- Fixed half of the folding hinge that joins a drone's front arm to its frame. Datum: the pivot, x outward along the arm.
- Arm: tube Ø40, with a tail 12 mm behind the pivot. It swings 100° to one side and needs a stop at each end. A notch for leads, 18 mm wide, runs along its folding side from the tail's end to x 42.
- Pivot: 8 mm shoulder screw through a spacer 40.45 mm high in the tube. Disc springs Ø16 press on the hinge with 2 kN.
- Frame: a round seat Ø50, from x -27 to -95.5, with two upright bolt sleeves Ø7.95 at x -45 and -82.
- The hinge leans 22° from upright, to opposite hands on the left and right arms; one part number is wanted.
- Lock: a sleeve with a 1:10 cone, Ø49.6 at x 56, must squeeze this piece on the tube.
- Load: 200 N upward at x 470. Outdoors, wet. 2,000 a year.

The hinge is a tube round a tube, so I turn it from 6061-T6, 50 mm outside and 40.2 mm inside, then mill the openings.

One side is slotted 40.5 mm high, from x -24 to the mouth. The arm swings out there, and the slot's end stops it at 100°. The unslotted wall opposite is the stop when open. A 33 mm window lets the tail swing through.

The slot also makes the nose springy. Its outside tapers 1:10 to x 72, so the lock sleeve can close the 0.2 mm of play.

Flats 48 mm apart seat the springs and the nut. At the pivot only two cheeks remain, about 55 mm² each beside the hole. The 22° lean splits 200 N x 0.47 m = 94 N m into 87 N m, or 36 MPa in each cheek, and 35 N m sideways, which brings their edges to about 100 MPa.

Bolt holes are reamed at both +22° and -22°. One pair stands upright on the left arm and the other on the right.

The part in FreeCAD (millimetres):

```python
"""Front root. One set of bolt holes stands upright on the left, the other on the right."""

import math
import FreeCAD as App
import Part
from FreeCAD import Vector

FRONT_DIP = 22                  # the front arms fold down under the rear ones
FRONT_FOLD = 100
TUBE_D = 40
ROOT_BOLTS = (45, 82)
SLEEVE_HOLE = 8
ROOT_D, ROOT_BORE, ROOT_END, ROOT_FLAT = 50, 40.2, 72, 24
CONE_X, CONE_D, CONE_TAPER = 56, 49.6, 0.1  # the root's nose and the sleeve's skirt, 1 in 10
FRONT_ROOT_BACK = -95
ROOT_WINDOW = 33
PIVOT_HOLE = 8.05
LEAD_NOTCH = (42, 18)           # in the tube's folding side, so that the leads take the inside of the bend
SIDES = (-1, 1)


def sin(degrees):
    return math.sin(math.radians(degrees))


def cos(degrees):
    return math.cos(math.radians(degrees))


def tan(degrees):
    return math.tan(math.radians(degrees))


def turned(*profile):
    """The profile (radius, x) revolved about x."""
    points = [Vector(x, 0, r) for r, x in profile]
    face = Part.Face(Part.makePolygon(points + points[:1]))
    return face.revolve(Vector(0, 0, 0), Vector(1, 0, 0), 360)


def slot(x, z, length, width, y0, y1):
    """A slot along x with round ends, centred on (x, z), from y0 to y1."""
    r = width / 2
    a, b = x - length / 2 + r, x + length / 2 - r
    wire = Part.Wire([
        Part.LineSegment(Vector(a, y0, z - r), Vector(b, y0, z - r)).toShape(),
        Part.Arc(Vector(b, y0, z - r), Vector(b + r, y0, z), Vector(b, y0, z + r)).toShape(),
        Part.LineSegment(Vector(b, y0, z + r), Vector(a, y0, z + r)).toShape(),
        Part.Arc(Vector(a, y0, z + r), Vector(a - r, y0, z), Vector(a, y0, z - r)).toShape(),
    ])
    return Part.Face(wire).extrude(Vector(0, y1 - y0, 0))


SLOT_W = ROOT_BORE + 0.3
FLAT_LENGTH = 18
FLAT_RUN = 6
WINDOW_CORNER = 6.5


def slot_end(fold):
    """Where the folded tube meets the root's wall: with its side, or with the edges of its notch."""
    def end(z):
        root, tube, slot = (math.sqrt((d / 2) ** 2 - z ** 2) for d in (ROOT_D, TUBE_D, SLOT_W))
        return root / tan(fold) - tube / sin(fold) - (SLOT_W / 2 - slot)

    return end(0) if end(0) * cos(fold) + ROOT_D / 2 * sin(fold) > LEAD_NOTCH[0] else end(LEAD_NOTCH[1] / 2)


def cone(x):
    return CONE_D - (x - CONE_X) * CONE_TAPER


CONE_START = CONE_X - (ROOT_D - CONE_D) / CONE_TAPER


def root(back, fold):
    """A tube that is slotted on the folding side and has a window for the arm's tail; the back wall is the open stop."""
    r, bore = ROOT_D / 2, ROOT_BORE / 2
    body = turned((bore + 0.5, back), (r - 0.5, back), (r, back + 0.5), (r, CONE_START),
                  (cone(ROOT_END - 0.8) / 2, ROOT_END - 0.8), (cone(ROOT_END) / 2 - 0.8, ROOT_END),
                  (bore + 0.5, ROOT_END), (bore, ROOT_END - 0.5), (bore, back + 0.5))
    body = body.cut(slot(slot_end(fold) + 100, 0, 200, SLOT_W, 0, ROOT_D))

    window = Part.makeBox(ROOT_WINDOW, 2 * ROOT_D, SLOT_W, Vector(-ROOT_WINDOW / 2, -ROOT_D, -SLOT_W / 2))
    window = window.makeFillet(WINDOW_CORNER, [e for e in window.Edges if e.BoundBox.YLength > ROOT_D])
    body = body.cut(window)

    for s in SIDES:
        body = body.cut(slot(0, s * (ROOT_FLAT + FLAT_RUN), FLAT_LENGTH + 2 * FLAT_RUN, 2 * FLAT_RUN, -ROOT_D, ROOT_D))
    body = body.cut(Part.makeCylinder(PIVOT_HOLE / 2, 2 * ROOT_D, Vector(0, 0, -ROOT_D)))
    return body.removeSplitter()


result = root(FRONT_ROOT_BACK, FRONT_FOLD)
for x in ROOT_BOLTS:
    for s in SIDES:
        hole = Part.makeCylinder(SLEEVE_HOLE / 2, 2 * ROOT_D, Vector(-x, 0, -ROOT_D))
        hole.rotate(Vector(-x, 0, 0), Vector(1, 0, 0), s * FRONT_DIP)
        result = result.cut(hole)

result = result.removeSplitter()
Part.show(result)
```
